This insulator sits under a tank cover and holds the lower end of a live 12 mm stud.

- Datum: its upper face, z = 0, which bears on a soft pad 50 mm outside, 27 mm inside and 2 mm thick. Above the pad is the earthed cover, with a 28 mm hole.
- From above, the 26 mm spigot of the outer insulator reaches down to z = −3.
- The stud carries a cross pin, 5 mm thick and 22 mm long, at z = −21. The insulator must stop it turning against 12 N·m, and let it rise 3 mm as the seals settle.
- A 24 mm washer and nut press on the lower face with 5 kN.
- The stud enters from below with its pin fitted.
- 400 V service, 5 kV test to the cover; nitrogen and warm oil vapour.
- Room below the cover pad: 35 mm.
- 6,000 a year.

The piece must insulate, take 5 kN in compression and hold the pin. Porcelain does all three. At this number it is pressed to shape with its slot, then glazed and fired, with no grinding.

It is 30 mm high, 50 mm across at the pad and tapers to 44 mm. The surface path outside, from pad to washer, is about 30 + 10 = 40 mm. The shortest path from stud to cover runs inside, through the socket: 6 mm across the spigot's end, 5 mm up its side and 1 mm to the edge of the cover's hole, about 12 mm. The 5 kV test peaks at 7.1 kV, which is 0.6 kV/mm. A gas gap of this length stands about 1 kV/mm even between points, so it holds.

A socket 6 mm deep, 29 mm narrowing to 28 mm, takes the spigot. That leaves 3 mm below it and at least 1 mm all round, because fired sizes vary. The bore is 14 mm for the 12 mm stud.

The slot is 6 mm wide and 24 mm long, open at the bottom so that stud and pin slide in together. It runs up to z = −15, which leaves 3.5 mm over the pin. It stays inside the body, with about 10 mm of porcelain beyond each end. Its upper corners are rounded 2 mm against cracking.

CAD program (CadQuery, mm):

```python
"""LV inner porcelain. Origin on the face that bears on the pad under the cover."""

import cadquery as cq

COVER_T = 5
LV_HOLE = 28  # tank hole for a 1 kV 250 A bushing
LV_INNER_R = 25
LV_INNER_H = 30
LV_PAD_T = 2
LV_PIN_Z = -28
LV_PIN_L = 22
LV_SOCKET_H = 6
LV_INNER_Z = -COVER_T - LV_PAD_T
STEM_BORE = 14
NOTCH_W = 6


def pin_notch(length, mouth, pin_z):
    """The slot across a porcelain's bore in which a pin keeps the stem from turning; it leaves room for the seals to settle."""
    top = pin_z + NOTCH_W
    return (
        cq.Workplane("XY", origin=(0, 0, mouth))
        .box(length + 2, NOTCH_W, top - mouth, centered=(True, True, False))
        .edges("|X and >Z")
        .fillet(2)
    )


outer_edge = cq.selectors.RadiusNthSelector(-1)

result = (
    cq.Workplane("XZ")
    .polyline([
        (STEM_BORE / 2, -LV_INNER_H),
        (LV_INNER_R - 3, -LV_INNER_H),
        (LV_INNER_R, 0),
        (LV_HOLE / 2 + 0.5, 0),
        (LV_HOLE / 2, -LV_SOCKET_H),
        (STEM_BORE / 2, -LV_SOCKET_H),
    ])
    .close()
    .revolve(360, (0, 0, 0), (0, 1, 0))
    .faces("<Z").edges(outer_edge).fillet(4)
    .faces(">Z").edges(outer_edge).fillet(1.5)
    .cut(pin_notch(LV_PIN_L, -LV_INNER_H, LV_PIN_Z - LV_INNER_Z))
)
```
